A child turns a toy on from below, through the belly, while the electrical switch sits on a board inside. This part joins the two.

Heights are above the floor, in mm.
- Switch: its knob is 1.5 square, points sideways at height 40.5 and travels 2. The switch body stands 2.9 from the middle line of the belly's slot.
- Belly: the floor's inner face is at 38.2, and the slot in it is 8.1 × 5.3, long side along the travel.
- Circuit board: underside at 42.6, fitted after this part.
- A finger must find and push it from below with about 2 N, and no gap may open into the toy beside its ends as it moves.
- No fasteners; 200,000 a year.

Floor and board can hold the part between them, so it needs no fastening. A flange 1 mm thick rests on the belly's inner face, and a post above it stops 0.2 mm short of the board.

The flange is 11.6 mm long. With the slider at either end of its travel it still overlaps the slot's far end by 0.75 mm. It is set 0.6 mm to one side, away from the switch body.

The finger piece is 5.4 × 5 mm and reaches down to 33.4 mm. Four V-shaped grooves across its end give grip. A notch 1.7 mm wide in the upper post takes the 1.5 mm knob, so little of the 2 mm travel is lost.

It is moulded in ABS, in a signal colour if wanted. A core from above hollows it, which keeps the walls near 1.2 mm and free of sink marks.

CAD program (CadQuery, mm):

```python
"""Switch slider."""

import math
import cadquery as cq

DRAFT = 0.6
BOARD_Z = 42.6
SWITCH_SIZE = (12, 4.4, 4.2)
KNOB = 1.5
SWITCH_TRAVEL = 2
SLIDER_SIZE = (5.4, 5)
SLIDER_LOW = 33.4
SLIDER_BED = 38.2


def drafted(x, y, start, end, draft=DRAFT):
    """A centred block of x by y at height start that grows by the draft toward height end."""
    grow = 2 * abs(end - start) * math.tan(math.radians(draft))
    return (
        cq.Workplane("XY", origin=(0, 0, start))
        .rect(x, y)
        .workplane(offset=end - start)
        .rect(x + grow, y + grow)
        .loft(ruled=True)
    )


long, wide = SLIDER_SIZE
slider = (
    cq.Workplane("XY", origin=(0, -0.6, SLIDER_BED))
    .rect(long + 2 * SWITCH_TRAVEL + 2.2, wide + 1.2)
    .extrude(1)
    .edges("|Z")
    .fillet(0.5)
)
slider = slider.union(drafted(long, wide, SLIDER_BED, SLIDER_LOW, -DRAFT))
slider = slider.union(drafted(long, wide, SLIDER_BED + 1, BOARD_Z - 0.2, -DRAFT))
slider = slider.cut(drafted(long - 2.4, wide - 2.4, SLIDER_LOW + 1.4, BOARD_Z))

knob_slot = (
    cq.Workplane("XY", origin=(0, wide / 2, BOARD_Z))
    .rect(KNOB + 0.2, wide)
    .extrude(-((SWITCH_SIZE[2] + KNOB) / 2 + 0.3))
)
slider = slider.cut(knob_slot)

grooves = (
    cq.Workplane("XZ", origin=(0, 0, SLIDER_LOW))
    .rarray(1.1, 1, 4, 1)
    .polygon(4, 0.6 * math.sqrt(2))
    .extrude(wide, both=True)
)
slider = slider.cut(grooves)

result = slider
```
